- Closes the top of a microphone's body, carries the neck above and holds the inner chassis below.
- Datum: the top end of the body tube, on its axis; heights go up. The tube is 40 mm outside, 37 mm inside.
- A rubber ring, 37 mm inside with a 1.5 mm cord, lies on the tube's end and must be squeezed to 1.15 mm. It pushes back with up to 330 N.
- The chassis ends in a ring, 36 mm outside and 26 mm inside, with its top at 5.3 mm. It is tapped M2 from outside at 3.3 mm, in three places 120 degrees apart.
- On top stands a neck with a 27 mm flange. Two M3 screws go up into it, 6 mm either side of the axis and in line with one of the chassis's tapped holes, with 5.5 mm heads below. A 5 mm hollow pin for the leads sits between them.
- Switch levers move under the rim; keep above -1.9 mm.
- 2,000 a year, visible.

Everything here is round about one axis, so I turn it from free-cutting brass, drill it in a jig and paint it.

The rim overlaps the tube by 1.2 mm, clear of the levers. Adding the 1.15 mm for the squeezed rubber makes the seat 2.35 mm deep. It is 40.2 mm across, and with an outside of 42.5 mm a 1.15 mm lip remains. Above the seat, a 36.2 mm bore centres the chassis ring and ends in a 2 mm floor, which the neck screws clamp.

The rubber tries to lift the cap off three countersunk M2 screws: 330 / 3 = 110 N each. The countersink takes 1.1 mm of the 3.15 mm wall, so each 2 mm screw bears on the other 2.05 mm with 110 / (2 × 2.05) = 27 MPa, which is little for brass. Only 1.05 mm of brass lies between each hole and the seat, so the seat must not be cut deeper. The screw heads also bear in the outer wall, which runs on down past the seat.

The part in CadQuery (millimetres):

```python
"""Cap. Heights count from the rim's lower edge, 1.2 mm below the tube's end."""

import math

import cadquery as cq

EDGE = 0.3
CLEAR = {1.6: 1.8, 2: 2.2, 2.5: 2.7, 3: 3.4, 4: 4.5, 5: 5.5}
SINK_D = 4.4
ROUND = 1
WIRE_HOLE = 5.2
NECK_SCREWS = 12
CAP_D, CAP_H, CAP_SCREW_Z = 42.5, 8.5, 4.5
CAP_BORE, CAP_DEPTH, CAP_SEAT, CAP_SEAT_D = 36.2, 6.5, 1.2, 40.2  # a shallow seat leaves metal under the cap screws
ORING_GAP = 1.15
CAP_SCREW_ANGLES = (0, 120, 240)


def radial(d, z, angle):
    """On a cylinder of diameter d, looking outward, so many degrees round from -y."""
    a = math.radians(angle)
    x, y = math.sin(a), -math.cos(a)
    return cq.Workplane(cq.Plane(origin=(x * d / 2, y * d / 2, z), xDir=(-y, x, 0), normal=(x, y, 0)))


NECK_HOLES = [(0, -NECK_SCREWS / 2), (0, NECK_SCREWS / 2)]

cap = (
    cq.Workplane("XY")
    .circle(CAP_D / 2)
    .extrude(CAP_H)
    .edges(">Z")
    .fillet(ROUND)
    .edges("<Z")
    .chamfer(EDGE)
    .faces("<Z")
    .workplane(origin=(0, 0, 0))
    .circle(CAP_SEAT_D / 2)
    .cutBlind(-(CAP_SEAT + ORING_GAP))
    .faces("<Z")
    .workplane(origin=(0, 0, 0))
    .circle(CAP_BORE / 2)
    .cutBlind(-CAP_DEPTH)
    .faces(">Z")
    .workplane(origin=(0, 0, 0))
    .hole(WIRE_HOLE)
    .pushPoints(NECK_HOLES)
    .hole(CLEAR[3])
)

for angle in CAP_SCREW_ANGLES:
    cap = (
        cap.copyWorkplane(radial(CAP_D, CAP_SCREW_Z, angle))
        .pushPoints([(0, 0)])
        .cskHole(CLEAR[2], SINK_D, 90, depth=4)
    )

result = cap
```
